- The last gear of a robot vacuum's wheel drive, together with the axle that carries the wheel.
- Datum: z = 0 at the outside of the gear case's floor, positive into the case; mm.
- Driven by a pinion of module 0.8, 12 teeth, 20°, shift +0.3, at 21.6 centres, z 2.8 to 8.2.
- Bearings: bronze bush, bore 8, z −5.4 to 2.6; hole of 6.2 in the lid, z 12.4 to 14.8.
- Wheel: hexagon socket 6.5 across flats, z −6.8 to −13.5. A 2.9 tapping screw comes through it from outside and reaches 7.5 past the socket's bottom.
- Room: radius 18 in the case. From z 8.2 to 12.2 another gear turns 6.4 from the axis.
- Required ratio: 3.5:1.
- Torque 0.1 N·m, peak 0.45. Wheel load 9 N, once in a while 300 N, centred at z −10.
- 60,000 a year.

Ratio and centres fix 42 teeth, with a shift of −0.3. The tips measure 34.7 mm and clear the case. Gear and axle are one acetal moulding, which runs well on bronze and needs no joint to carry the torque.

The 4 mm face takes 0.45 / 0.0168 = 27 N at peak. Behind the teeth the wheel is cored to a 2 mm web. The journal is 7.9 mm at the gear, with slight draft. Above the gear the shaft is 8.4 mm across, which leaves 2.2 mm to the neighbouring gear, and it ends in a 6 mm stub.

A hexagon of 6.4 mm drives the wheel, so the screw only keeps the wheel on. At the hexagon's root 300 N × 3.2 mm on 26.9 mm³ gives 36 MPa, against a yield above 60. The journal may see more inside the bush, which is to be tested. A 9 mm pilot hole takes the screw, and a bore from the other end keeps the axle's walls even.

CAD program (CadQuery, mm):

```python
"""Axle gear."""

import math
import cadquery as cq

DRAFT = 0.6  # degrees, on every hidden wall
WALL = 2
LEAD = 0.4  # lead-in chamfers
SCREW = 2.9  # ISO 1478 tapping thread
PILOT = {SCREW: 2.5}
AXLE_WHEEL = (0.8, 42, -0.3)
BACKLASH = 0.07
GEAR_LOW = 2.8
GEAR_HIGH = 12.2
GEAR_FACE = 4
LID_Z = 12.8
LID_TOP = LID_Z + WALL
JOURNAL, HEX_AF, STUB_D = 7.9, 6.4, 6


def cos(angle):
    return math.cos(math.radians(angle))


def sin(angle):
    return math.sin(math.radians(angle))


def tan(angle):
    return math.tan(math.radians(angle))


def polar(length, angle):
    return length * cos(angle), length * sin(angle)


def tip_radius(gear):
    module, count, shift = gear
    return module * (count / 2 + shift + (0.85 if count <= 10 else 1))


def root_radius(gear):
    module, count, shift = gear
    return module * (count / 2 + shift - 1.25)


AXLE_SHOULDER = -6.8
AXLE_END = -13.3


def teeth(gear, z):
    """Outline at z of spur teeth of 20 degrees; one tooth lies on +X."""
    module, count, shift = gear
    pitch, tip, root = module * count / 2, tip_radius(gear), root_radius(gear)
    base = pitch * cos(20)

    def involute(r):
        return math.tan(math.acos(base / r)) - math.acos(base / r)

    def half(r):
        thickness = module * (math.pi / 2 + 2 * shift * tan(20)) - BACKLASH
        return math.degrees(thickness / (2 * pitch) + involute(pitch) - involute(max(r, base)))

    low = max(root, base) if base - root > 0.1 else root
    middle = (low + tip) / 2
    wp = cq.Workplane("XY", origin=(0, 0, z))
    for k in range(count):
        at = 360 * k / count
        start = polar(root, at - half(low))
        wp = wp.lineTo(*start) if k else wp.moveTo(*start)
        if low > root:
            wp = wp.lineTo(*polar(low, at - half(low)))
        wp = (
            wp.threePointArc(polar(middle, at - half(middle)), polar(tip, at - half(tip)))
            .lineTo(*polar(tip, at + half(tip)))
            .threePointArc(polar(middle, at + half(middle)), polar(low, at + half(low)))
        )
        if low > root:
            wp = wp.lineTo(*polar(root, at + half(low)))
    return wp.close()


def hexagon(across, z0, z1, draft=DRAFT):
    """A hexagonal bar from z0 to z1; it narrows toward z1."""
    return (
        cq.Workplane("XY", origin=(0, 0, z0))
        .polygon(6, across / cos(30))
        .extrude(z1 - z0, taper=draft)
    )


def turned(*profile):
    """Revolves a profile of (radius, z) about Z."""
    return cq.Workplane("XZ").polyline(profile).close().revolve(360, (0, 0, 0), (0, 1, 0))


def peg(d, z0, z1, draft=DRAFT, lead=0.0):
    """A round boss, d across at z0, with a lead-in at its tip."""
    r, way = d / 2 - abs(z1 - z0) * tan(draft), math.copysign(1, z1 - z0)
    tip = [(r, z1 - way * lead), (r - lead, z1)] if lead else [(r, z1)]
    return turned((0, z0), (d / 2, z0), *tip, (0, z1))


def bore(d, z0, z1, draft=0.0, lead=LEAD):
    """A hole from its mouth at z0 to z1."""
    r, way = d / 2 - abs(z1 - z0) * tan(draft), math.copysign(1, z1 - z0)
    mouth = [(d / 2 + lead, z0), (d / 2, z0 + way * lead)] if lead else [(d / 2, z0)]
    return turned((0, z0), *mouth, (r, z1), (0, z1))


gear = AXLE_WHEEL
top = GEAR_LOW + GEAR_FACE
shoulder = AXLE_SHOULDER
end = AXLE_END

hub_d = JOURNAL + 0.5

# A toothed wheel, cored from above down to a web
wheel = teeth(gear, GEAR_LOW).extrude(GEAR_FACE)
core = turned(
    (hub_d / 2, top),
    (root_radius(gear) - 1.4, top),
    (root_radius(gear) - 1.5, GEAR_LOW + WALL),
    (hub_d / 2 + 0.1, GEAR_LOW + WALL),
)

result = (
    wheel.cut(core)
    .union(peg(JOURNAL, GEAR_LOW, shoulder, lead=0.08))
    .union(hexagon(HEX_AF, shoulder, end + LEAD))
    .union(hexagon(HEX_AF - 0.15, end + LEAD, end, 40))
    .union(peg(hub_d, top, GEAR_HIGH))
    .union(peg(STUB_D, GEAR_HIGH, LID_TOP, 0, lead=LEAD))
    .cut(bore(3.4, LID_TOP, end + 9, DRAFT, lead=0))
    .cut(bore(PILOT[SCREW], end, end + 9, DRAFT, 0.3))
)
```
